Inside an air chuck this piston drives a plunger down with 8.9 kN and up with 9.7 kN at 7 bar, over a 15 mm stroke, and 600 are built a year. Heights from its lower rest position: it runs in a 135 mm bore, rests on a ring between 116 and 135 mm diameter at zero, with a recess 4.5 mm deep inside that ring, and stops above against a flat roof at 27.5 mm, round a 45 mm stem. The stem's end stands at 5.5 mm and has six M5 threads at 17.5 mm radius, every 60°; a fixed 25 mm sleeve passes through the middle, and air must spread over each face from the moment it enters. Closing air enters by a gallery 137 mm across, cut into the bore from 24.5 mm up to the roof, which the piston's seal must not reach; opening air enters through the recess's floor at 54.5 mm radius.

Roof height less stroke leaves 27.5 − 15 = 12.5 mm for the piston. C45 needs no hardening, as an O-ring does the sealing. Rim, socket and both seal grooves are turned in one chucking, so they run true to each other.

The rim is 11.5 mm high and holds a 5.7 mm cord in a groove 7.5 mm wide, squeezed about 12 %. With the piston up, the groove ends at 9 + 15 = 24 mm, 0.5 mm below the gallery. A ring 60 mm across stands 1 mm higher and meets the roof, so closing air can reach the rest of the face. Below, a 100 mm boss hangs 3.5 mm into the recess and leaves 1 mm for opening air.

The stem sits in a 45 mm socket with its own O-ring. Six M5 screws pull it against a 4 mm web, and closing loads each with 8.9 / 6 = 1.5 kN. Shear in the web is 8,900 / (π × 45 × 4) = 16 MPa. The boss's 46 mm bore hides the screw heads.

The part in build123d (millimetres):

```python
"""Piston. Origin: on the axis, level with the underside of the rim."""

from collections import namedtuple
from math import cos, radians, sin, tan
from build123d import *

HoleSize = namedtuple("HoleSize", "drill depth mouth tap pitch tap_depth", defaults=(0, 0, 0, 0))
Seal = namedtuple("Seal", "bore cord root width")
DRILL_POINT = 118
EDGE = 0.5
SEALED_PLAY = 0.1
PISTON_SEAL = Seal(124.6, 5.7, 125, 7.5)  # JIS B 2401 P125, a moving seal, in its JIS B 2406 groove
JOINT_SEAL = Seal(44.5, 2, 48, 2.7)
FLANGE_H = 15
SPIGOT_H = 4.5
FACE_Z = 95
CYLINDER_D, ROOF_DEPTH = 135, 48
STEM_D = 45
STROKE = 15
RIM_H, PISTON_SEAL_Z = 11.5, 5.25
PISTON_Z = FLANGE_H + SPIGOT_H
PISTON_H = FACE_Z - ROOF_DEPTH - STROKE - PISTON_Z
STOP_RING_D = 60
BOSS_D, BOSS_H, BOSS_BORE = 100, 3.5, 46
PISTON_WEB_Z, PISTON_WEB, PISTON_BORE = 1.5, 4, 26
SOCKET_Z = PISTON_WEB_Z + PISTON_WEB
JOINT_SEAL_Z = 8.5
PISTON_SCREW_R, PISTON_SCREW_ANGLES = 17.5, range(0, 360, 60)
PISTON_SCREW_HOLE = HoleSize(5.5, PISTON_WEB)


def polar(radius, angle, z=0.0):
    return radius * cos(radians(angle)), radius * sin(radians(angle)), z


def ring_of(radius, angles, z=0.0):
    return [polar(radius, angle, z) for angle in angles]


def from_below(points):
    return [Pos(*point) * Rot(180, 0, 0) for point in points]


def groove(seal, radius, z, way=1):
    """The four corners of an O-ring groove in a turned outline that runs up (1) or down (-1)."""
    first, last = z - way * seal.width / 2, z + way * seal.width / 2
    return [(radius, first), (seal.root / 2, first), (seal.root / 2, last), (radius, last)]


def turned(outline):
    """A solid of revolution about z from its (radius, z) corners."""
    with BuildPart() as solid:
        with BuildSketch(Plane.XZ):
            Polygon(*outline, align=None)
        revolve(axis=Axis.Z)
    return solid.part


def drill(size, places, flat=False):
    """Cuts a hole, with its mouth and thread, down the z axis of each place in the piece being built."""
    core, wide = size.drill / 2, (size.tap or size.drill) / 2
    mouth = max(size.mouth / 2, wide)
    point = 0 if flat else core / tan(radians(DRILL_POINT / 2))
    outline = [(0, 1.5), (mouth, 1.5)]
    if mouth > wide:
        outline += [(mouth, 0), (wide, wide - mouth)]
    if 0 < size.tap_depth < size.depth:
        outline += [(wide, -size.tap_depth), (core, -size.tap_depth), (core, -size.depth)]
    else:
        outline += [(wide, -size.depth)]
    cutter = turned(outline + [(0, -size.depth - point)])
    with Locations(*places):
        add(cutter, mode=Mode.SUBTRACT)


rim, socket, bore = (CYLINDER_D - SEALED_PLAY) / 2, STEM_D / 2, PISTON_BORE / 2
with BuildPart() as piston:
    with BuildSketch(Plane.XZ):
        Polygon(
            (bore, PISTON_WEB_Z), (BOSS_BORE / 2, PISTON_WEB_Z), (BOSS_BORE / 2, EDGE - BOSS_H), (BOSS_BORE / 2 + EDGE, -BOSS_H),
            (BOSS_D / 2 - EDGE, -BOSS_H), (BOSS_D / 2, EDGE - BOSS_H), (BOSS_D / 2, 0),
            (rim - EDGE, 0), (rim, EDGE), *groove(PISTON_SEAL, rim, PISTON_SEAL_Z),
            (rim, RIM_H - EDGE), (rim - EDGE, RIM_H),
            (STOP_RING_D / 2 + PISTON_H - RIM_H, RIM_H), (STOP_RING_D / 2, PISTON_H),
            (socket + EDGE, PISTON_H), (socket, PISTON_H - EDGE),
            *groove(JOINT_SEAL, socket, JOINT_SEAL_Z, -1), (socket, SOCKET_Z), (bore, SOCKET_Z),
            align=None,
        )
    revolve(axis=Axis.Z)
    drill(PISTON_SCREW_HOLE, from_below(ring_of(PISTON_SCREW_R, PISTON_SCREW_ANGLES, PISTON_WEB_Z)))

result = piston.part
```
